Link a servo arm to the horn of a tail flap on a small drone. Both levers are 11 mm long and parallel, in one plane, with their eyes 28 mm apart; each is 1.5 mm thick, and the eyes are 1.52 mm in the arm and 1.55 mm in the horn. A push-on keeper, 0.8 mm thick, goes on behind each lever. The link pushes and pulls with up to 27 N when the servo stalls, about 2 N in flight, and works outdoors in the airstream. Each aircraft has two, so 100 are needed a year.

One bent wire does without joints or threads. I use 1.5 mm stainless 304, which fits the eyes closely and needs no coating outdoors.

Both ends turn the same way, so the link goes on from one side. Its straight part runs 2.6 mm from the levers' middle plane. The bends have a 1.5 mm radius on the wire's axis and end 1.1 mm from that plane, short of the levers' faces at 0.75 mm, so only straight wire lies in the eyes.

Each leg passes the middle plane by 3.2 mm. That leaves 2.45 mm behind the lever for the keeper.

The offset bends the wire: 27 N x 2.6 mm = 70 N mm, or about 210 MPa at stall. That is near the yield of annealed 304, so hard-drawn wire is wanted. In flight the stress is under 20 MPa.

The part in build123d (millimetres):

```python
"""Ruddervator pushrod."""

import math
from dataclasses import dataclass
from build123d import *

UP, DOWN, AHEAD, AFT, LEFT, RIGHT = (Vector(v) for v in ((0, 0, 1), (0, 0, -1), (1, 0, 0), (-1, 0, 0), (0, 1, 0), (0, -1, 0)))
TRAILING_EDGE = 1.0
TIP_THICK = 0.035  # thickness over chord at the very end
WIRE_D, WIRE_R, WIRE_OFF, WIRE_LEG = 1.5, 1.5, 2.6, 3.2  # pushrod: wire, bend radius, offset from the horn's middle, and how far the leg passes it


@dataclass(frozen=True)
class Panel:
    """A straight-tapered flying surface along y, with one hinged flap and its servo."""

    span: float
    lead: tuple  # x of the leading edge at root and tip
    trail: tuple
    rise: float
    thick: float
    camber: float
    hinge: tuple  # (x, y) of the hinge line's ends
    horn_y: float  # along the hinge
    servo: tuple  # the servo's shaft: ahead of the hinge, and above it

    def row(self, y):
        f = y / self.span
        return (y, self.lead[0] + f * (self.lead[1] - self.lead[0]), self.trail[0] + f * (self.trail[1] - self.trail[0]), f * self.rise, self.thick)

    def middle(self, x, y):
        """The point of the camber line at x, y."""
        _, lead, trail, rise, _ = self.row(y)
        u = (lead - x) / (lead - trail)
        return Vector(x, y, rise + 4 * self.camber * (lead - trail) * u * (1 - u))

    def half(self, x, y):
        _, lead, trail, _, thick = self.row(y)
        return foil_half((lead - x) / (lead - trail), lead - trail, thick)

    def body(self, y0, y1, wall=0.0):
        return Solid.make_loft([foil(foil_points(self.row(y), self.camber, wall)) for y in (y0, y1)], ruled=True)

    def tip(self, sizes, wall=0.0, count=9):
        """The rounded end beyond the span; with a wall, the room in it."""
        length, nose, tail, upturn, squareness = sizes
        outlines = []
        for k in range(7 if wall else count + 1):
            u = 1 - (1 - k / count) ** 2
            y, lead, trail, rise, thick = self.row(self.span + u * length)
            lead -= nose * (1 - math.sqrt(1 - 0.96 * u**squareness)) / 0.8
            trail, rise, thick = trail - tail * u**2, rise + upturn * u**3, thick - (thick - TIP_THICK) * u**2.2
            front, back, chord = lead - (2.8 + 10 * u**2) * wall, trail + (15 + 14 * u**2) * wall, lead - trail
            points = foil_points((y, front, back, rise, (thick * chord - (2.4 + 1.2 * u**2) * wall) / (front - back)), 0)
            outlines.append(foil([p + UP * 4 * self.camber * (lead - p.X) * (p.X - trail) / chord for p in points]))
        return Solid.make_loft(outlines)

    @property
    def hinge_length(self):
        return (self.middle(*self.hinge[1]) - self.middle(*self.hinge[0])).length

    @property
    def frame(self):
        """The flap's axes: y along the hinge, x forward along its chord."""
        start, end = (self.middle(*p) for p in self.hinge)
        along, ahead = (end - start).normalized(), start - self.middle(self.row(start.Y)[2], start.Y)
        up = ahead.cross(along).normalized()
        return Plane(start, x_dir=along.cross(up), z_dir=up).location


TAIL = Panel(span=260, lead=(-431, -527), trail=(-594, -633), rise=0, thick=0.115, camber=0, hinge=((-562, 33), (-601, 256)), horn_y=33, servo=(28, 0))


def foil_half(u, chord, thick):
    """Half thickness of a NACA four-digit section at u of its chord."""
    return 5 * thick * chord * (0.2969 * math.sqrt(u) - 0.126 * u - 0.3516 * u**2 + 0.2843 * u**3 - 0.1036 * u**4) + u * TRAILING_EDGE / 2


def foil_points(row, camber, wall=0.0, count=12):
    """Points from the trailing edge under the section, round its nose and back; with a wall, those of its inside."""
    y, lead, trail, rise, thick = row
    chord, end = lead - trail, 1.0

    def point(turn):
        u = 1 - math.cos(turn)
        return Vector(lead - u * chord, y, rise + 4 * camber * chord * u * (1 - u) + math.copysign(foil_half(u, chord, thick), turn))

    while wall and foil_half(end, chord, thick) < wall + 0.4:
        end -= 0.002
    turns = [math.acos(1 - end) * k / count for k in range(-count, count + 1)]
    if not wall:
        return [point(t) for t in turns]
    return [point(t) + Vector(0, 1, 0).cross(point(t - 0.005) - point(t + 0.005)).normalized() * wall for t in turns]


def foil(points):
    return Wire([Edge.make_spline(points, parameters=list(range(len(points)))), Edge.make_line(points[-1], points[0])])


def pushrod_length(panel):
    return math.hypot(*panel.servo)


panel = TAIL

length, leg = pushrod_length(panel), WIRE_OFF + WIRE_LEG
with BuildPart() as wire:
    with BuildLine(Plane.XZ) as path:
        FilletPolyline((0, -leg), (0, 0), (length, 0), (length, -leg), radius=WIRE_R)
    with BuildSketch(Plane.XY.offset(-leg)):
        Circle(WIRE_D / 2)
    sweep(path=path.line)

result = wire.part
```
